Six rods guide a delta robot's platform, and the platform stays level only if they are equally long. Each rod has a steel eye at both ends, with the eye centres 400 mm apart. From its eye's centre, each end piece reaches 20 mm to a round shoulder of 9.5 mm diameter. A spigot of 5.96 mm follows, 12 mm long, with a 2 mm cross hole 5 mm beyond the shoulder.

Please design the piece between the two shoulders. It sees 40 N of push and pull, and the drives accelerate its mass at 1 g and more, so keep it light. It should survive a knock from a student's hand. Indoor use. 60 a year.

Between the shoulders remain 400 − 2 × 20 = 360 mm. I use solid 6061 bar of 9.5 mm, flush with the end pieces. It weighs 67 g, where steel would weigh 194 g. Buckling sets in at π²EI/L² = 1.7 kN over the 400 mm between eyes, far above 40 N. A knock comes from the side and bends the bar instead. With a section modulus of πd³/32 = 84 mm³ and a yield point of 240 MPa in temper T6, it takes 4 × 240 × 84 / 400 = 200 N at mid-length before it stays bent, enough for a knock from a hand.

Each end is reamed 6 mm, 14 mm deep. The spigot slides in with 0.04 mm of play and ends 2 mm short of the bottom, so it never bottoms. The wall around it is 1.75 mm.

A 2 mm hole crosses the bar 5 mm from each end, for a pin through bar and spigot. These holes decide the working length, so all six rods are drilled in the same jig. The rest is bright bar, faced to length on the lathe.

The model, in FreeCAD:

```python
"""Rod."""

import FreeCAD as App
import Part
from FreeCAD import Vector

ROD = 400
BREAK = 0.3  # edge break on small pieces
EYE_L = 20
ROD_D = 9.5
SPIGOT_D, SPIGOT_L = 6, 12
ROD_PIN = 2
ROD_PIN_AT = 5
ROD_BAR = ROD - 2 * EYE_L

ROD_BORE_L = SPIGOT_L + 2

rod = Part.makeCylinder(ROD_D / 2, ROD_BAR)

for z, inward in ((0, Vector(0, 0, 1)), (ROD_BAR, Vector(0, 0, -1))):
    end = Vector(0, 0, z)
    rod = rod.cut(Part.makeCylinder(SPIGOT_D / 2, ROD_BORE_L, end, inward))
    rod = rod.cut(Part.makeCone(SPIGOT_D / 2 + BREAK, SPIGOT_D / 2, BREAK, end, inward))

for z in (ROD_PIN_AT, ROD_BAR - ROD_PIN_AT):
    rod = rod.cut(Part.makeCylinder(ROD_PIN / 2, 2 * ROD_D, Vector(0, -ROD_D, z), Vector(0, 1, 0)))

result = rod
Part.show(result)
```
